This pedestal joins a water monitor to the supply flange under a robot's deck. Datum: the deck's top.

Below:
- A DN150 PN16 flange with its face at -3 mm and eight M20 studs on 240, reaching +39.
- The 3 mm deck lies between, with a 162 opening. On it lies a 2 mm rubber ring, to be squeezed by 0.4.
- An O-ring 126 x 4 seals the water at the flange.

Above:
- The swivel's flat face at +65, 204 across, with its own seal.
- Six M8 x 90 screws come up from below on a 188 circle, at 52, 82, 112, 208, 258 and 308°. The studs start at 22.5° on the same scale.

The waterway is 96. Pressure is 16 bar, and a 10.7 kN level jet acts 363 above the deck. Outdoors. 40 a year.

The water joint must close metal to metal, not on a painted deck. So a raised face of 160 passes through the deck's opening and sits on the supply flange, with a recess 3.1 deep for the O-ring. The rim round it stops 1.6 above the deck, which squeezes the rubber by the 0.4 asked for.

Two flanges on a neck leave room for the M20 nuts: the lower is 285 across and ends at 20, the upper is 204 and 18 thick. The M8 screws are too long to enter between them, so 14 mm holes through the lower flange let screws and driver pass.

The neck is 164, just inside those holes. The jet gives 3.7 kN m there, under 10 MPa, so strength doesn't set its size.

All faces are round about one axis: it is turned from thick 6061 tube, then drilled in a jig.

The part in FreeCAD (millimetres):

```python
"""Monitor base."""

import math
import FreeCAD as App
import Part
from FreeCAD import Vector


def polar(r, degrees):
    return r * math.cos(math.radians(degrees)), r * math.sin(math.radians(degrees))


def ring_of(pcd, count, first=0):
    return [polar(pcd / 2, first + 360 * k / count) for k in range(count)]


SHEET = 3.04
CLEAR = {3: 3.4, 4: 4.5, 5: 5.5, 6: 6.6, 8: 9, 10: 11, 12: 13.5, 16: 17.5, 20: 22}  # clearance holes, ISO 273
FLANGE_D = 285
FLANGE_PCD = 240
DECK_Z = 515
SLEW_Z = 580
SLEW_CLOCK = -22.5
BORE = 96
TURRET_FLANGE_T = 18
BASE_NECK, GASKET_T, GASKET_SQUEEZE = 164, 2, 0.4
SWIVEL_D = 204
SWIVEL_PCD = 188
SWIVEL_SCREWS = [polar(SWIVEL_PCD / 2, a) for a in (52, 82, 112, 208, 258, 308)]
FACE_SEAL, FACE_SEAL_DEPTH = (126, 4), 3.1


def turned(points):
    """Revolves (radius, height) points about the Z axis."""
    corners = [Vector(x, 0, z) for x, z in points]
    profile = Part.Face(Part.makePolygon(corners + corners[:1]))
    return profile.revolve(Vector(0, 0, 0), Vector(0, 0, 1), 360)


def holes(d, spots, z0=-200, z1=200):
    return [Part.makeCylinder(d / 2, z1 - z0, Vector(x, y, z0)) for x, y in spots]


BASE_H = SLEW_Z - DECK_Z
SEAL_RECESS = FACE_SEAL[0] + 2 * FACE_SEAL[1]


def make_monitor_base():
    """Its raised face passes through the deck and closes on the supply flange; the deck lies under a rubber ring."""
    r, rim, neck, under, head = BORE / 2, FLANGE_D / 2, BASE_NECK / 2, GASKET_T - GASKET_SQUEEZE, BASE_H - TURRET_FLANGE_T
    p = turned([(r, FACE_SEAL_DEPTH - SHEET), (SEAL_RECESS / 2, FACE_SEAL_DEPTH - SHEET), (SEAL_RECESS / 2, -SHEET), (80, -SHEET), (80, under), (rim - 1, under), (rim, under + 1), (rim, 19), (rim - 1, 20),
                (neck, 20), (neck, head), (SWIVEL_D / 2, head), (SWIVEL_D / 2, BASE_H - 0.5), (SWIVEL_D / 2 - 0.5, BASE_H), (r, BASE_H)])
    p = p.cut(holes(CLEAR[20], ring_of(FLANGE_PCD, 8, -SLEW_CLOCK)))
    p = p.cut(holes(CLEAR[8], SWIVEL_SCREWS))
    p = p.cut(holes(14, SWIVEL_SCREWS, -SHEET, 20))  # for the screws and their driver
    return p


result = make_monitor_base()
Part.show(result)
```
